An action camera of 150 g rides on the nose of a quadcopter, and this part joins it to the flat top plate, which offers four M3 screws at x -67.5, y ±13 and x -31, y ±12.5, with x toward the tail. The camera's two fingers need the usual three prongs, 15 mm round, the middle one 3 mm thick between gaps of 3.2 mm, with an M5 thumb screw across at x -50 whose loose nut is 8 mm across flats and 4.7 mm high. In 6 g turns the camera pulls with 9 N, its centre of gravity 30 mm above the screw; the pilot's 17 mm lens swings up through the plate ahead of x -59 and must stay free, and 200 mounts are needed a year.

At 200 a year a mould with slides for the cross hole and nut pocket is hard to pay off, so the mount is printed in PA12 powder with its prongs up, and dyed.

A 2.4 mm plate spreads the load to the four screws. Its front is notched 18.6 mm wide for the lens. The screw axis lies 11.5 mm above the top plate. Sideways, 9 N acts 38.5 mm above the floor of the gaps. If the middle prong took it alone, 347 N mm on about 18 x 3 mm would give some 13 MPa, well within PA12's strength. The outer prongs are 3.5 mm thick and run into the plate with a 2 mm blend, which leaves the thumb screw a flat seat on the left prong for heads up to 14 mm. A 7 mm blend would begin only 2.1 mm below the screw axis and stand 0.6 mm proud under a 10 mm head, so the head would sit askew and clamp the camera poorly. The small blend is strong enough, as the middle prong carries the load even alone.

The nut sits in a 12.5 mm boss on the right prong, with 0.2 mm of play across its flats. It snaps in past two 0.2 mm barbs, so it can't drop out when the thumb screw is removed.

The model, in FreeCAD:

```python
"""Nose mount."""

import math

import FreeCAD as App
import Part
from FreeCAD import Vector

M3_CLEAR = 3.2
NOSE_POST = (-67.5, 13)
FRONT_POST = (-31, 12.5)
NOSE_HALF, LENS_NOTCH_HALF = 16.7, 9.3
TOP_NOSE = [(-59, LENS_NOTCH_HALF, 8.5), (-71.3, LENS_NOTCH_HALF, 3.5), (-71.3, NOSE_HALF, 3.5)]
PRINT_PLAY = 0.2
MOUNT_T, MOUNT_EDGE = 2.4, 0.8
MOUNT_TAIL = [(-27.3, NOSE_HALF, 3.8), (-27.3, 7.8, 3.8), (-37.5, 7.8, 2)]
PRONG_X, PRONG_Z, PRONG_D, PRONG_T, PRONG_GAP, PRONG_BOLT_D = -50, 11.5, 15, 3, 3.2, 5.3
PRONG_HALF, PRONG_FOOT_X, PRONG_BLEND, PRONG_FLOOR = 8.2, -39, 2, 0.6  # the small blend leaves the thumb screw's head a flat seat
NUT_AF, NUT_H, NUT_Y, NUT_BOSS_D = 8, 4.7, 6.7, 12.5  # the thumb screw's nut lies in a boss on the right prong
NUT_BARB, NUT_BARB_L, NUT_BARB_W = 0.2, 0.8, 2  # it snaps in past two barbs
YZ = App.Rotation(Vector(1, 1, 1), 120)  # x along y, y along z


def contour(corners, placement=App.Placement()):
    """A polygon whose corners (x, y, radius) are rounded."""
    points = [Vector(x, y, 0) for x, y, _ in corners]
    arcs, ends = [], []
    for i, corner in enumerate(points):
        radius = corners[i][2]
        if not radius:
            arcs.append(None)
            ends.append((corner, corner))
            continue
        before = (points[i - 1] - corner).normalize()
        after = (points[(i + 1) % len(points)] - corner).normalize()
        half = before.getAngle(after) / 2
        reach = radius / math.tan(half)
        start, end = corner + before * reach, corner + after * reach
        middle = corner + (before + after).normalize() * (radius / math.sin(half) - radius)
        arcs.append(Part.Arc(start, middle, end).toShape())
        ends.append((start, end))
    edges = []
    for i, arc in enumerate(arcs):
        edges.append(Part.LineSegment(ends[i - 1][1], ends[i][0]).toShape())
        if arc:
            edges.append(arc)
    face = Part.Face(Part.Wire(edges))
    face.Placement = placement
    return face


def mirrored(corners):
    return [(x, -y, radius) for x, y, radius in reversed(corners)]


def both_sides(corners):
    return mirrored(corners)[::-1] + corners[::-1]


def pair(*spots):
    return [(x, side * y) for x, y in spots for side in (1, -1)]


radius, flat = PRONG_D / 2, (NUT_AF + PRINT_PLAY) / 2

# prongs
width = PRONG_HALF + PRONG_BLEND
lean = math.atan2(PRONG_FOOT_X - PRONG_X - radius, PRONG_Z - MOUNT_T)
foot_start = Vector(PRONG_X - radius, -width, MOUNT_T)
foot_end = Vector(PRONG_FOOT_X, -width, MOUNT_T)
crown_start = Vector(PRONG_X + radius * math.cos(lean), -width, PRONG_Z + radius * math.sin(lean))
crown_top = Vector(PRONG_X, -width, PRONG_Z + radius)
crown_end = Vector(PRONG_X - radius, -width, PRONG_Z)
profile = Part.Wire([
    Part.LineSegment(foot_start, foot_end).toShape(),
    Part.LineSegment(foot_end, crown_start).toShape(),
    Part.Arc(crown_start, crown_top, crown_end).toShape(),
    Part.LineSegment(crown_end, foot_start).toShape(),
])
prongs = Part.Face(profile).extrude(Vector(0, 2 * width, 0))
for side in (1, -1):
    flank = [(side * PRONG_HALF, MOUNT_T, PRONG_BLEND), (side * 2 * NOSE_HALF, MOUNT_T, 0), (side * 2 * NOSE_HALF, 2 * PRONG_D, 0), (side * PRONG_HALF, 2 * PRONG_D, 0)]
    face = contour(flank, App.Placement(Vector(PRONG_X - PRONG_D, 0, 0), YZ))
    prongs = prongs.cut(face.extrude(Vector(2 * PRONG_D, 0, 0)))
for x, y in pair((PRONG_X, (PRONG_T + PRONG_GAP) / 2)):
    corner = Vector(x - PRONG_D, y - PRONG_GAP / 2, MOUNT_T + PRONG_FLOOR)
    prongs = prongs.cut(Part.makeBox(2 * PRONG_D, PRONG_GAP, 2 * PRONG_D, corner))

boss = Part.makeCylinder(NUT_BOSS_D / 2, NUT_H + NUT_BARB_L, Vector(PRONG_X, NUT_Y, PRONG_Z), Vector(0, 1, 0))
prongs = prongs.fuse(boss).removeSplitter()
nut_radius = flat / math.cos(math.pi / 6)
hexagon = [
    Vector(PRONG_X + nut_radius * math.cos(i * math.pi / 3), NUT_Y, PRONG_Z + nut_radius * math.sin(i * math.pi / 3))
    for i in range(6)
]
nut = Part.Face(Part.makePolygon(hexagon + hexagon[:1])).extrude(Vector(0, 2 * NUT_H, 0))
prongs = prongs.cut(nut)
barb = [(NUT_Y + NUT_H, NUT_AF / 2 - NUT_BARB, 0), (NUT_Y + NUT_H + NUT_BARB_L, flat, 0), (NUT_Y + NUT_H, flat, 0)]
for outline in (barb, mirrored(barb)):
    face = contour(outline, App.Placement(Vector(PRONG_X - NUT_BARB_W / 2, 0, PRONG_Z), YZ))
    prongs = prongs.fuse(face.extrude(Vector(NUT_BARB_W, 0, 0))).removeSplitter()
bolt = Part.makeCylinder(PRONG_BOLT_D / 2, 4 * NOSE_HALF, Vector(PRONG_X, -2 * NOSE_HALF, PRONG_Z), Vector(0, 1, 0))
prongs = prongs.cut(bolt)

# mount
mount = contour(both_sides([*TOP_NOSE, *MOUNT_TAIL])).extrude(Vector(0, 0, MOUNT_T))
top_edges = [e for e in mount.Edges if e.CenterOfMass.z > MOUNT_T - 0.01]
mount = mount.makeFillet(MOUNT_EDGE, top_edges)
mount = mount.fuse(prongs).removeSplitter()
for x, y in pair(NOSE_POST, FRONT_POST):
    mount = mount.cut(Part.makeCylinder((M3_CLEAR + PRINT_PLAY) / 2, MOUNT_T + 2, Vector(x, y, -1)))

result = mount
Part.show(result)
```
